- Hangs at the end of a robot's forearm and carries the drive that turns the gripper. Each kilogram here costs the elbow drive 15 N m.
- Datum: wrist pin's axis at the arm's middle; x ahead, y left, z up, mm.
- Forearm end: 160 wide, between two flanged trunnions on one axis. Each has a 95 spigot, a 152 cap and twelve M8 on a 128 circle; their shims seat at y = ±125.
- Turning axis vertical at x = 250. Reducer flange seats from below at z = −146: body 182, sixteen M8 on 206.
- Motor stands at z = −66: 130 square, spigot 110, four M8 on 145, with a 35 × 52 × 7 shaft seal under it.
- Level rod's pin: 36 across, pressed in at (360, −150, 252), pointing right. A keeper 45 across and 10 thick is screwed to its left end, flush with the lever.
- Cable clips, one M6 each: on the left at (170, 127, −62) for the gripper's air union and at (120, 127, −62) for its cable coupler; on top at (170, 116, −6) for the motor's cable.
- Zero mark: a 6 mm groove in the barrel's lower rim, 75° to the right of ahead, pairs with the tool flange's.
- Loads: 1,770 N on the turning axis, 4 kN along the rod.
- The gears run in grease, which goes in over the reducer through an M10×1 hole with a taper plug.
- 500 a year.

Weight decides the material: A356, sand cast and heat-treated to T6. Iron would be 2.6 times as heavy in the worst place on the arm.

The body is a barrel round the turning axis. The reducer goes in from below and the motor from above, onto a floor between them that also holds the shaft seal and keeps the grease under the motor. The top is an open tub, so the motor lifts straight out.

Behind the barrel, two lugs 42 mm thick take the trunnions. They leave a 166 mm gap, 3 mm clear of the forearm on each side. On the right a pocketed lever rises to the rod's pin. It joins the barrel in a 15 mm fillet, because the rod's 4 kN bends it there.

Threads in aluminium need length, so the M8 holes for reducer and motor are 18 deep, over two diameters. The fits are bored after heat treatment.

CAD program (FreeCAD, mm):

```python
"""Wrist housing."""

import math
import FreeCAD as App
import Part
from FreeCAD import Vector


class Eye(tuple):
    """A circle (x, y, r) that an outline wraps."""


def facing(at, out, along=None):
    """The place at a point whose Z looks along out."""
    out = Vector(out)
    along = Vector(along or (AHEAD if not out.x else LEFT if not out.y else UP))
    return App.Placement(Vector(at), App.Rotation(along, out.cross(along), out, "ZXY"))


def placed(shape, place):
    return shape.transformed(place.toMatrix())


def polar(radius, angle):
    return radius * math.cos(math.radians(angle)), radius * math.sin(math.radians(angle))


def spots(at, out, offsets):
    return [facing(at, out).multVec(Vector(x, y, 0)) for x, y in offsets]


def ring(at, out, circle, count, start=0):
    return spots(at, out, [polar(circle / 2, start + 360 * k / count) for k in range(count)])


def tapped(where, out, d, depth, pitch=0):
    return holes(where, out, d, depth, pitch or COARSE[d])


UP = (0, 0, 1)
DOWN = (0, 0, -1)
LEFT = (0, 1, 0)
RIGHT = (0, -1, 0)
AHEAD = (1, 0, 0)
TOOL_AHEAD, TOOL_DROP = 250, 240
LEVER_X, LEVER_Z = 360, 252  # the level rod's pins from the forearm's
ROD_Y = -174
DRAFT = 1.5
STOCK = 4
LEAD_IN = 1
LOFT_SECTIONS, CHEEK_REACH, BLANK_REACH = 12, 340, 230
COARSE = {3: 0.5, 4: 0.7, 5: 0.8, 6: 1, 8: 1.25, 10: 1.5, 12: 1.75, 16: 2, 20: 2.5}
NIPPLE_D = 10
NIPPLE_PITCH = 1
PORT = dict(thread=12, way=6)  # DIN 906, with the nipples' thread
WRIST_MOTOR = dict(spigot=110, bolts=(145, 4, 45), screw=(8, 30))
WRIST_INPUT_SEAL = (35, 52, 7)
INPUT_SEAL_DEPTH = 15
WRIST_REDUCER = dict(body=182, flange=(25, 65), bolts=(206, 16, 11.25), screw=8)
SMALL_PIVOT = dict(cap=152, bolts=(128, 12, 15), screw=8, spigot=95)
WRIST_FORK = 125
LUG = 42
ROD_PIVOT = dict(eye=40, lip=6, seal=(45, 62, 8), seat=36, stand=10)
KEEPER_T = 10
LEVER_FACE, LEVER_T = ROD_Y + ROD_PIVOT["eye"] / 2 - ROD_PIVOT["lip"] + ROD_PIVOT["stand"], 38
ZERO_KEY = 6
TWIST_ZERO, TWIST_GROOVE = -75, 14  # the zero groove's angle round the turning axis, and its length up the barrel
WRIST_CLIP = (170, 116, -6)
AIR_CLIP = (160, WRIST_FORK + 2, -62)
AIR_CLIP_SCREW = (10, 0)
TOOL_CLIP = (110, WRIST_FORK + 2, -62)  # holds the coupler for the gripper's valves and sensors; AIR_CLIP holds the union for its air hose


def fork_cuts(x, y, z, half, pivot):
    """Both lugs of a fork: the face, bore and screws of each trunnion."""
    return [cut for way, out in ((1, LEFT), (-1, RIGHT)) for at in [(x, y + way * half, z)] for cut in (
        seat(at, out, pivot["cap"] + 14, [(pivot["spigot"], LUG + 1)]), *tapped(ring(at, out, *pivot["bolts"]), out, pivot["screw"], 24))]


def lever_cuts():
    return [seat((LEVER_X, LEVER_FACE, LEVER_Z), RIGHT, 110, [(ROD_PIVOT["seat"], LEVER_T - 5)]),
            seat((LEVER_X, LEVER_FACE + LEVER_T, LEVER_Z), LEFT, 64, [(ROD_PIVOT["seal"][0] + 3, KEEPER_T)], 14)]


def pad_cuts(at, out, offsets, screw=6, faced=90):
    return [seat(at, out, faced), *tapped(spots(at, out, offsets), out, screw, 2 * screw + 2)]


def port_cuts(ports):
    """Grease ways (at, out, wall) through a cast wall, each shut by a flush taper plug."""
    return [cut for at, out, wall in ports for cut in (
        *tapped([at], out, NIPPLE_D, PORT["thread"], NIPPLE_PITCH), *holes([at], out, PORT["way"], wall))]


FLANGE = dict(t=29)
WRIST_FACE = FLANGE["t"] - TOOL_DROP  # z of the wrist reducer's output face
BARREL_Z, WRIST_MOTOR_Z = WRIST_FACE + WRIST_REDUCER["flange"][1], -66
BARREL = [(0, BARREL_Z - STOCK), (114, BARREL_Z - STOCK), (117, -100, 100), (130, 0, 6), (0, 0)]
WRIST_LUG_SIDE = [Eye((0, 0, 79)), (60, -103, 100), (215, -103, 12), (215, -7, 12), (95, 4, 100)]
WRIST_LEVER_SIDE = [Eye((0, 0, 79)), (60, -103, 100), (265, -103, 90), Eye((LEVER_X, LEVER_Z, 45)), (180, 92, 260)]
WRIST_LEVER_ROWS = [(-100, -129, -83), (140, -129, -83), (300, -153, -108), (430, -153, -108)]
WRIST_TUB_FILLET, WRIST_LEVER_FILLET = 16, 15  # where tub and lever meet the barrel
WRIST_POCKET = [(88, -78, 14), (248, -78, 60), (352, 172, 26), (305, 210, 26), (195, 72, 240), (88, 56, 14)]
WRIST_WINDOW = [Eye((130, -28, 30)), Eye((200, -33, 26))]
WRIST_BOSS = [Eye((300, 50, 13)), (320, 37, 6), (320, 63, 6)]  # on the pocket's rim
WRIST_PORTS = [((TOOL_AHEAD + x, y, -108), (*polar(1, angle), 0), 36) for angle in [-30] for x, y in [polar(117, angle)]]  # the inlet, over the reducer


def wrist_cuts():
    barrel, motor = (TOOL_AHEAD, 0, BARREL_Z), (TOOL_AHEAD, 0, WRIST_MOTOR_Z)
    return [
        *fork_cuts(0, 0, 0, WRIST_FORK, SMALL_PIVOT), *lever_cuts(),
        seat(barrel, DOWN, 236, [(WRIST_REDUCER["body"], 30)]),
        *tapped(ring(barrel, DOWN, *WRIST_REDUCER["bolts"]), DOWN, WRIST_REDUCER["screw"], 18),
        seat(motor, UP, 172, [(WRIST_MOTOR["spigot"], 4), (WRIST_INPUT_SEAL[1], INPUT_SEAL_DEPTH)], 14),
        *tapped(ring(motor, UP, *WRIST_MOTOR["bolts"]), UP, WRIST_MOTOR["screw"][0], 18),
        *pad_cuts(WRIST_CLIP, UP, [(0, 0)], faced=50),
        *[cut for at in (AIR_CLIP, TOOL_CLIP) for cut in pad_cuts(at, LEFT, [AIR_CLIP_SCREW], faced=48)],
        groove(*spots(barrel, UP, [polar(r, TWIST_ZERO) for r in (113, 120)]), DOWN, TWIST_GROOVE)]


def outline(corners, inset=0):
    """A wire in XY, drawn anticlockwise through corners (x, y, radius) and round eyes. A radius that has no room is made smaller.
    An outline without sharp corners can be inset."""
    runs = []
    for a, b in zip(corners, corners[1:] + corners[:1]):
        ra, rb = (c[2] if isinstance(c, Eye) else 0 for c in (a, b))
        span = Vector(b[0] - a[0], b[1] - a[1], 0)
        lean = math.atan2(span.y, span.x) - math.asin((rb - ra) / span.Length)
        way, out = Vector(math.cos(lean), math.sin(lean), 0), Vector(math.sin(lean), -math.cos(lean), 0)
        runs.append((Vector(a[0], a[1], 0) + out * (ra - inset), Vector(b[0], b[1], 0) + out * (rb - inset), way))
    joints = list(zip(corners, runs[-1:] + runs, runs))
    cuts = [0 if isinstance(c, Eye) or len(c) < 3 else c[2] * math.tan(a[2].getAngle(b[2]) / 2) for c, a, b in joints]
    room = [((end - start).Length - 0.5) / (p + q + 1e-9) for (start, end, _), p, q in zip(runs, cuts, cuts[1:] + cuts[:1])]
    cuts = [cut * min(1, room[k - 1], room[k]) for k, cut in enumerate(cuts)]
    bends = [(a[1] - a[2] * cut, a[2], b[0] + b[2] * cut) for (_, a, b), cut in zip(joints, cuts)]
    edges = []
    for (start, way, end), (onward, _, _) in zip(bends, bends[1:] + bends[:1]):
        chord = end - start
        if chord.Length > 1e-6:
            lean = way + chord * (1 / chord.Length)
            middle = start + lean * (chord.Length / lean.dot(lean))
            edges.append(Part.Arc(start, middle, end).toShape())
        edges.append(Part.LineSegment(end, onward).toShape())
    return Part.Wire(edges)


def oblong(x0, y0, x1, y1, r=0):
    return [(x0, y0, r), (x1, y0, r), (x1, y1, r), (x0, y1, r)]


def boss(corners, height, edge=0, draft=DRAFT):
    """An outline raised along Z, with draft and a rounded top edge."""
    rise = Vector(0, 0, height)
    if draft:
        inset = abs(height) * math.tan(math.radians(draft))
        solid = Part.makeLoft([outline(corners), outline(corners, inset).translated(rise)], True, True)
    else:
        solid = Part.Face(outline(corners)).extrude(rise)
    if edge:
        solid = solid.makeFillet(edge, [e for e in solid.Edges if all(abs(v.Z - height) < 1e-4 for v in e.Vertexes)])
    return solid


def side_boss(corners, root, top, edge=0, draft=DRAFT):
    """A side view raised from y = root to y = top."""
    place = App.Placement(Vector(0, root, 0), App.Rotation(Vector(1, 0, 0), 90))
    return placed(boss(corners, root - top, edge, draft), place)


def plan_boss(corners, root, top, edge=0, draft=DRAFT):
    """A plan raised from z = root to z = top."""
    return boss(corners, top - root, edge, draft).translated(Vector(0, 0, root))


def slab(corners, right, parting, left, edge=0, draft=DRAFT):
    """A side view raised both ways from the parting."""
    return side_boss(corners, parting, right, edge, draft).fuse(side_boss(corners, parting, left, edge, draft)).Solids[0]


def cheeks(rows):
    """All between a link's two cheeks, faired along X through rows (station, right y, left y)."""
    stations, *columns = zip(*rows)
    places = [stations[0] + (stations[-1] - stations[0]) * k / (LOFT_SECTIONS - 1) for k in range(LOFT_SECTIONS)]
    curves = []
    for column in columns:
        curve = Part.BSplineCurve()
        curve.interpolate(Points=[Vector(place, faired(stations, column, place), 0) for place in places],
                          Parameters=[float(k) for k in range(LOFT_SECTIONS)])
        curves.append(curve)
    right, left = curves
    section = Part.Wire([right.toShape(), Part.LineSegment(right.EndPoint, left.EndPoint).toShape(),
                         left.toShape(), Part.LineSegment(left.StartPoint, right.StartPoint).toShape()])
    return Part.makeLoft([section.translated(Vector(0, 0, w)) for w in (-CHEEK_REACH, 0, CHEEK_REACH)], True)


def faired(stations, values, station):
    """The value at a station, on a smooth curve through the given ones that never overshoots them."""
    rates = [(b - a) / (t - s) for a, b, s, t in zip(values, values[1:], stations, stations[1:])]
    slopes = [rates[0], *(2 * p * q / (p + q) if p * q > 0 else 0 for p, q in zip(rates, rates[1:])), rates[-1]]
    k = min(sum(s <= station for s in stations), len(rates)) - 1
    step = stations[k + 1] - stations[k]
    t = (station - stations[k]) / step
    return (1 - t) ** 2 * ((1 + 2 * t) * values[k] + t * step * slopes[k]) + t * t * ((3 - 2 * t) * values[k + 1] + (t - 1) * step * slopes[k + 1])


def sculpted(side, rows, parting, edge):
    """A link's body: its side view with draft, between lofted cheeks, with rounded edges."""
    body = side_boss(side, parting, parting - BLANK_REACH).common(cheeks(rows)).Solids[0]
    # the edges round the cheeks, not those that cross from cheek to cheek
    return body.makeFillet(edge, [e for e in body.Edges if abs(e.Vertexes[0].Y - e.Vertexes[-1].Y) < 30])


def blended(body, other, radius):
    """One body joined to another, with a fillet where they meet."""
    both = body.fuse(other).Solids[0]
    shells = (other.Shells[0], body.Shells[0])
    seam = []
    for e in both.Edges:
        if e.Degenerated:
            continue
        point = Part.Vertex(e.valueAt(e.FirstParameter + 0.4 * (e.LastParameter - e.FirstParameter)))
        if all(shell.distToShape(point)[0] < 2e-3 for shell in shells):
            seam.append(e)
    return both.makeFillet(radius, seam)


def turned(profile):
    """A solid of revolution about Z, from corners (radius, z[, fillet])."""
    half = Part.Face(outline(profile))
    half.rotate(Vector(0, 0, 0), Vector(1, 0, 0), 90)
    return half.revolve(Vector(0, 0, 0), Vector(0, 0, 1), 360)


def drum(x, z, profile):
    """A solid of revolution about a line along Y, from corners (radius, y[, fillet])."""
    return placed(turned(profile), facing((x, 0, z), LEFT))


def hole_core(x, z, d, right, left):
    """A round core along Y, with a tapered print at each end."""
    r = d / 2
    return drum(x, z, [(0, right - 40), (r - 3, right - 40), (r, right - 1), (r, left + 1), (r - 3, left + 40), (0, left + 40)])


def pocket(corners, rows, mouth, beyond):
    """What a pocket takes out of a cheek: its walls lean in from y = mouth, and its floor follows the rows."""
    hollow = side_boss(corners, mouth, beyond, draft=2).common(cheeks(rows)).Solids[0]
    # all of the floor's edge lies deeper than this
    return hollow.makeFillet(5, [e for e in hollow.Edges if all(v.Y > mouth + 17 for v in e.Vertexes)])


def holes(where, out, d, depth, pitch=0):
    """Like holes in one face: thread, and the drilling under it."""
    r, core = d / 2, (d - pitch) / 2
    if pitch:
        bottom = -depth - 3 * pitch
        form = turned([(0, bottom - core * math.tan(math.radians(20))), (core, bottom), (core, -depth), (r, -depth), (r, 0.5), (0, 0.5)])
    else:
        form = Part.makeCylinder(r, depth + 1, Vector(0, 0, -depth - 0.5))
    return [placed(form, facing(spot, out)) for spot in where]


def seat(at, out, faced, bores=(), clear=8):
    """A face machined `faced` across, and its bores (diameter, depth), each with a lead-in."""
    profile, top = [(0, clear), (faced / 2, clear), (faced / 2, 0)], 0
    for d, depth in bores:
        profile += [(d / 2 + LEAD_IN, -top), (d / 2, -top - LEAD_IN), (d / 2, -depth)]
        top = depth
    return placed(turned([*profile, (0, -top)][::-1]), facing(at, out))


def groove(start, end, out, depth=3):
    """A zeroing groove, milled into a face from start to end."""
    run = end - start
    form = plan_boss([Eye((x, 0, ZERO_KEY / 2)) for x in (0, run.Length)], -depth, 1, draft=0)
    return placed(form, facing(start, out, run))


def wrist_housing_skin():
    tub = slab(oblong(80, -99, TOOL_AHEAD, -12, 16), -100, 0, 100, 8)
    skin = blended(turned(BARREL).translated(Vector(TOOL_AHEAD, 0, 0)), tub, WRIST_TUB_FILLET)
    skin = blended(skin, side_boss(WRIST_LUG_SIDE, WRIST_FORK - LUG, WRIST_FORK + STOCK, 6), 3)
    skin = blended(skin, sculpted(WRIST_LEVER_SIDE, WRIST_LEVER_ROWS, -40, 6), WRIST_LEVER_FILLET)
    hollow = pocket(WRIST_POCKET, [(x, right - 20, right + 16) for x, right, _ in WRIST_LEVER_ROWS], -160, -100)
    return skin.cut(hollow).fuse(side_boss(WRIST_BOSS, -125, -157, 2))


def wrist_housing_rooms():
    floor, body = WRIST_MOTOR_Z + STOCK, WRIST_REDUCER["body"] / 2 - 4
    tub = plan_boss([(96, -99, 24), Eye((TOOL_AHEAD, 0, 104)), (96, 104, 24)], 240, floor, 6, 0)
    gears = turned([(0, BARREL_Z - 50), (body, BARREL_Z - 48), (body, WRIST_MOTOR_Z - 27, 8), (60, WRIST_MOTOR_Z - 27),
                    (56, WRIST_MOTOR_Z - 20, 4), (21, WRIST_MOTOR_Z - 20), (21, floor + 5), (0, floor + 5)]).translated(Vector(TOOL_AHEAD, 0, 0))
    return [tub.fuse([gears, side_boss(WRIST_WINDOW, -50, -170)]),
            hole_core(0, 0, SMALL_PIVOT["spigot"] - 10, -WRIST_FORK - STOCK, WRIST_FORK + STOCK)]


housing = wrist_housing_skin()
for room in wrist_housing_rooms():
    housing = housing.cut(room)
housing = housing.cut([*wrist_cuts(), *port_cuts(WRIST_PORTS)])

result = housing.removeSplitter()
Part.show(result)
```
